- Carries 0.26 N m at stall from a wheel pressed on its lower end to a larger wheel beside its upper end, in a servo's gearbox.
- Heights run up from the lower bush's top face, in mm.
- Two brass bushes, bore 2.00 and 2.2 long: one below 0, the other from 5.7 up. The shaft needs about 0.25 of end play between them.
- Pressed-on wheel: grips from 0.2 to 2.3, in a hole broached for 11 teeth of module 0.3, profile shift +0.55, 3.60 across the tips.
- Driven wheel: 49 teeth, module 0.3, 20°, shift −0.55, axis 9.0 away, from 2.65 to 5.35.
- Worst loads: 160 N on the teeth, 120 N on the upper bush.
- 820 rpm in grease.
- Quantity: 50,000 a year.

Eleven teeth of module 0.3 have a root of only 2.88 mm. A bore for a 2 mm pin would leave 0.44 mm of steel under teeth that carry 160 N, so I cut the pinion solid, on its own shaft. The ends are 1.98 mm journals, 2 long, which run in the 2.00 bushes. At the upper one, 120 N acting about 1.2 mm out gives 120 × 1.2/0.76 = about 190 MPa.

The tooth load, 160/(2.7 × 0.3) = 198 MPa before the form factor, comes to some 500 MPa at the root. That calls for 16MnCr5, hobbed and case-hardened, with the journals ground afterwards.

The toothed length is 5.45, which gives the 0.25 of end play. Its first 2.3 mm are turned down to 3.62, and these shortened teeth press into the wheel, so one hobbing serves both mesh and joint. The full teeth are turned to 4.17 outside, which keeps a flat on the hardened tips.

The model, in FreeCAD:

```python
"""Pinion 2."""

import math
import FreeCAD as App
import Part
from FreeCAD import Vector

LEAD_IN = 0.3
PROUD = 0.1
STAGES = [(0.3, 9, 51, 0.5, 3.5), (0.3, 12, 48, 0.55, 4.48), (0.3, 11, 49, 0.55, 4.17), (0.5, 11, 33, 0.5, 6.95)]
PRESSURE_ANGLE = 20
THINNING = {0.3: 0.025, 0.5: 0.012}         # of each gear's teeth, by module: 0.33 degrees at the output, 0.55 with the bearings' play
STUB_JOURNAL_D, STUB_JOURNAL_L, STUB_CHAMFER = 1.98, 2, 0.15   # at both ends of pinion 2
BUSH_H = 2.2
STUB_PRESS = 0.02
END_PLAY = 0.25
FACE_GAP = 0.35
TOWER_BUSH_Z = 27.8
UPPER_BUSH_Z = 35.7
WHEEL2_BORE = 3.6
WHEEL3_H = 2.7
GEAR2_Z = TOWER_BUSH_Z + BUSH_H
GEAR_TOP_Z = UPPER_BUSH_Z - END_PLAY
WHEEL3_Z = GEAR_TOP_Z - PROUD - WHEEL3_H
HUB_D = 10
HUB_Z = WHEEL3_Z - FACE_GAP
PINION2 = (2, WHEEL2_BORE, HUB_Z - GEAR2_Z, GEAR_TOP_Z - GEAR2_Z)
Z_AXIS = Vector(0, 0, 1)


def polar(radius, angle):
    return Vector(radius * math.cos(angle), radius * math.sin(angle), 0)


def gear_outline(module, teeth, shift, outside_d):
    """Involute teeth, the first one on +X."""
    alpha = math.radians(PRESSURE_ANGLE)
    pitch_r, tip_r = module * teeth / 2, outside_d / 2
    base_r, root_r = pitch_r * math.cos(alpha), pitch_r + module * (shift - 1.25)
    thickness = module * (math.pi / 2 + 2 * shift * math.tan(alpha)) - THINNING[module]

    def half_angle(radius):
        roll = math.acos(min(base_r / radius, 1))
        return thickness / (2 * pitch_r) + math.tan(alpha) - alpha - math.tan(roll) + roll

    fillet_r, step = root_r + 0.25 * module, 2 * math.pi / teeth
    foot_r = max(base_r, fillet_r)
    flank = (foot_r, 0.55 * foot_r + 0.45 * tip_r, tip_r)
    tooth = []
    if foot_r > fillet_r:
        tooth.append(Part.LineSegment(*[polar(r, -half_angle(r)) for r in (fillet_r, foot_r)]))
    tooth.append(Part.Arc(*[polar(r, -half_angle(r)) for r in flank]))
    tooth.append(Part.Arc(*[polar(tip_r, side * half_angle(tip_r)) for side in (-1, 0, 1)]))
    tooth.append(Part.Arc(*[polar(r, half_angle(r)) for r in reversed(flank)]))
    if foot_r > fillet_r:
        tooth.append(Part.LineSegment(*[polar(r, half_angle(r)) for r in (foot_r, fillet_r)]))
    tooth.append(Part.Arc(polar(fillet_r, half_angle(fillet_r)), polar(root_r, step / 2), polar(fillet_r, step - half_angle(fillet_r))))
    edges = [curve.toShape().rotated(Vector(), Z_AXIS, 360 * n / teeth) for n in range(teeth) for curve in tooth]
    return Part.Face(Part.Wire(edges))


def pinion_outline(stage):
    module, teeth, _, shift, tip_d = STAGES[stage]
    return gear_outline(module, teeth, shift, tip_d)


def turned(*points):
    """The half section through (radius, z) points, to be revolved about Z."""
    corners = [Vector(r, 0, z) for r, z in points]
    return Part.Face(Part.makePolygon(corners + corners[:1]))


def stub_pinion(stage, wheel_bore, stub_h, length):
    # its teeth are turned down at z = 0 to a toothed stub, which is pressed into a wheel's broached hole
    stub_r = (wheel_bore + STUB_PRESS) / 2
    pinion = pinion_outline(stage).extrude(Vector(0, 0, length))
    section = turned((stub_r - LEAD_IN / 3, 0), (HUB_D, 0), (HUB_D, stub_h), (stub_r, stub_h), (stub_r, LEAD_IN))
    return pinion.cut(section.revolve(Vector(), Z_AXIS, 360))


# too small for a bore, it is cut on its shaft, whose ends run in two bushes
shaft = Part.makeCylinder(STUB_JOURNAL_D / 2, PINION2[-1] + 2 * STUB_JOURNAL_L, Vector(0, 0, -STUB_JOURNAL_L))
shaft = shaft.makeChamfer(STUB_CHAMFER, [e for e in shaft.Edges if isinstance(e.Curve, Part.Circle)])
pinion = shaft.fuse(stub_pinion(*PINION2)).removeSplitter()

result = pinion
Part.show(result)
```
